Passing sleeves and trolleys shouldn't trip a machine's emergency stop, yet a palm must always reach it. Design a guard for the button, which fits a 22.3 hole in a 1.5 steel panel: its collar, 29.5 across, seats in front, and a ring nut pulls it tight from behind, with 14 of thread for everything in between and the 6 nut. The mushroom head is 40 across and ends 39 ahead of the collar's seat. The red head must stay visible from all sides. Each machine has two such buttons, which makes 120 guards a year.

To keep the red head in sight, the guard is clear acrylic. It is a cross of 4 sheet, with arms 40 wide: a base with a 22.3 hole under the button's collar, and a wing bent up above, below, left and right. The button's own nut clamps it; guard, panel and nut take 4 + 1.5 + 6 = 11.5 of the 14 thread.

The wings stand 64 apart inside, both ways, which leaves 12 above, below and beside the head for fingers. The head, lifted by the base, reaches 43 from the panel, and the wings reach 44, 1 past it. Wings above and below alone, 40 deep, would leave the head 3 proud, so that a flat board pushed straight on could trip it, and bare to left and right, which is where a passing trolley or sleeve comes from. With four, what brushes along the panel meets a wing first, and a flat board lands on their edges. Only what fits in between them can press the head, as a hand must: a palm gives by more than that 1, and its heel can press in. The blank is cut by laser, with the cross's inner corners rounded to 4, since acrylic cracks from sharp ones, and bent hot over a form, with 4 inside radii.

CAD program (build123d, mm):

```python
"""Stop guard. Clear wings on all four sides of the mushroom head, which reach 1 past it."""

import math
from build123d import *

def pair(half, middle=0):
    return (middle - half, middle + half)


SHEET = 1.52
CENTRE = ((0, 0),)
CUT = Mode.SUBTRACT
BUTTON_HOLE = 22.3
GUARD = 4


def across(axis, start, end):
    """The sketch plane from which a feature runs between two coordinates along an axis."""
    low, high = sorted((start, end))
    return {"x": Plane.YZ.offset(low), "y": Plane.XZ.offset(-high), "z": Plane.XY.offset(low)}[axis]


def outline(points):
    """A face through corners (u, v), or (u, v, radius) where they are rounded."""
    spots, corners, edges = [Vector(p[0], p[1]) for p in points], [], []
    for k, (point, here) in enumerate(zip(points, spots)):
        back, on = (spots[k - 1] - here).normalized(), (spots[(k + 1) % len(spots)] - here).normalized()
        if len(point) > 2 and point[2]:
            half = math.acos(back.dot(on)) / 2
            leg, crown = point[2] / math.tan(half), point[2] / math.sin(half) - point[2]
            corners.append((here + back * leg, here + (back + on).normalized() * crown, here + on * leg))
        else:
            corners.append((here,))
    for before, corner in zip(corners[-1:] + corners, corners):
        if (corner[0] - before[-1]).length > 1e-6:
            edges.append(Edge.make_line(before[-1], corner[0]))
        if len(corner) > 1:
            edges.append(Edge.make_three_point_arc(*corner))
    return Face(Wire(edges))


def sheet_sides(points, thickness):
    """Both sides of a bent sheet. The metal lies left of the path; a third number is a bend's inside radius, else one thickness."""
    spots = [Vector(p[0], p[1]) for p in points]
    lefts = [Vector(a.Y - b.Y, b.X - a.X).normalized() for a, b in zip(spots, spots[1:])]
    near, far = [], []
    for point, here, before, after in zip(points, spots, lefts[:1] + lefts, lefts + lefts[-1:]):
        inside, turn = point[2] if len(point) > 2 else thickness, before.cross(after).Z
        radii = (0, 0) if abs(turn) < 1e-9 else (inside + thickness, inside) if turn > 0 else (inside, inside + thickness)
        there = here + (before + after) * (thickness / (1 + before.dot(after)))
        near.append((here.X, here.Y, radii[0]))
        far.append((there.X, there.Y, radii[1]))
    return near, far


def folded(points, thickness=SHEET):
    """The section of a bent sheet."""
    near, far = sheet_sides(points, thickness)
    return outline(near + far[::-1])


def prism(face, axis, start, end, mode=Mode.ADD):
    plane = across(axis, start, end)
    extrude(plane * face, abs(end - start), dir=plane.z_dir, mode=mode)


def rounds(d, axis, start, end, at=CENTRE, mode=Mode.ADD):
    with Locations(*[across(axis, start, end).location * Pos(*point) for point in at]):
        Cylinder(d / 2, abs(end - start), align=(Align.CENTER, Align.CENTER, Align.MIN), mode=mode)


def holes(d, axis, start, end, at=CENTRE):
    rounds(d, axis, start, end, at, CUT)


with BuildPart() as guard:
    prism(folded([(-44, -36), (0, -36), (0, 36), (-44, 36)], GUARD), "x", *pair(20))  # wings above and below
    prism(folded([(36, -44), (36, 0), (-36, 0), (-36, -44)], GUARD), "z", *pair(20))  # wings at the left and right
    fillet(guard.edges().filter_by(Axis.Y).group_by(SortBy.LENGTH)[0], 4)  # the cross's inner corners, where acrylic would crack
    holes(BUTTON_HOLE, "y", -GUARD, 0)

result = guard.part
```
